We need the piece that holds a drive wheel's two bearings on its suspension arm, in a small indoor robot.

Measure outward along the axle from the inner face of the arm's wall. That wall is 3 mm steel with a 36.2 mm hole and four 4.5 mm holes on a 48 mm circle; M4 screws come through them from inside. The bearings are 15 x 28 x 7 mm. The axle's circlip holds their inner rings at 0 and its shoulder holds them at 24 mm.

The wheel's mid-plane is also at 24 mm. Its hub flange begins at 26 mm, and its rim leaves 118 mm of free diameter.

Worst load: 280 N radially at the mid-plane, with 40 N sideways at the tyre, 75 mm below the axis. Indoor dust, no water. 80 a year.

Both bearing seats must share one axis, so this is a turned piece, in aluminium 6061-T6.

The body is 36 mm across and 24 mm long, which fills the space between circlip and axle shoulder. A seat at each end puts the bearings' centres 17 mm apart. The wheel load acts 3.5 mm outside the outer one: 280 x 20.5/17 = 338 N. The side force adds 40 x 75/17 = 176 N. Together that is 514 N, well within a 6902 bearing's static rating of about 2.2 kN.

The seats are bored to 27.98 mm for a light press fit, which leaves a 4 mm wall. Between them the bore narrows to 25 mm, a 1.5 mm shoulder for each outer ring.

A flange of 58 x 6 mm lies on the outside of the arm's wall, and the 3 mm of body behind it centres in the hole. Four M4 threads run through the flange, so no nuts are needed inside the wheel.

The model, in build123d:

```python
"""Axle housing. z runs outward along the axle from the robot's middle; the inner face of the arm's wall is at z = 231."""

import math
from build123d import *

PLATE_T = 3  # plate of drives and frame
TRACK = 510
AXLE_BEARING = (15, 28, 7)
AXLE_HOUSING, AXLE_FLANGE, AXLE_FLANGE_T, AXLE_PCD = 36, 58, 6, 48
SWING_WALL = 231
BEARING_GRIP = 0.02
HIGH = (Align.CENTER, Align.CENTER, Align.MAX)


def sin(degrees):
    return math.sin(math.radians(degrees))


def cos(degrees):
    return math.cos(math.radians(degrees))


def ring(diameter, count=4, start=45):
    """Points on a bolt circle."""
    return [(diameter / 2 * cos(start + 360 * k / count), diameter / 2 * sin(start + 360 * k / count)) for k in range(count)]


def bore(places, diameter, depth):
    """Holes that go down from each place, against its z."""
    with Locations(*places):
        Cylinder(diameter / 2, depth, align=HIGH, mode=Mode.SUBTRACT)


def lathe_section(outside, inside=()):
    """Half section of a turned piece, from its outer and inner contours as (radius, z), both with z rising."""
    inside = inside or [(0, outside[0][1]), (0, outside[-1][1])]
    return Face(Wire.make_polygon([(r, 0, z) for r, z in [*outside, *inside[::-1]]]))


def stepped(steps, edge=0.5, hollow=False):
    """A contour through steps (diameter, from z, to z), with every outer corner chamfered as a lead-in."""
    way, points = (-1 if hollow else 1), []
    for k, (d, low, high) in enumerate(steps):
        free = [not 0 <= n < len(steps) or way * (d - steps[n][0]) > 2 * edge for n in (k - 1, k + 1)]
        points += [(d / 2 - way * edge, low), (d / 2, low + edge)] if free[0] else [(d / 2, low)]
        points += [(d / 2, high - edge), (d / 2 - way * edge, high)] if free[1] else [(d / 2, high)]
    return points


def bearing_seats(bearing, low, high):
    """A bore with a seat at each end, and a shoulder for the outer rings between them."""
    _, outer, wide = bearing
    return stepped([(outer - BEARING_GRIP, low, low + wide), (outer - 3, low + wide, high - wide), (outer - BEARING_GRIP, high - wide, high)], 0.3, hollow=True)


AXLE_FLANGE_X = SWING_WALL + PLATE_T + AXLE_FLANGE_T
AXLE_OUTSIDE = stepped([(AXLE_HOUSING, SWING_WALL, SWING_WALL + PLATE_T), (AXLE_FLANGE, SWING_WALL + PLATE_T, AXLE_FLANGE_X), (AXLE_HOUSING, AXLE_FLANGE_X, TRACK / 2)])
AXLE_INSIDE = bearing_seats(AXLE_BEARING, SWING_WALL, TRACK / 2)

with BuildPart() as housing:
    revolve(lathe_section(AXLE_OUTSIDE, AXLE_INSIDE), Axis.Z)
    bore([(x, y, AXLE_FLANGE_X) for x, y in ring(AXLE_PCD)], 4, AXLE_FLANGE_T)

result = housing.part
```
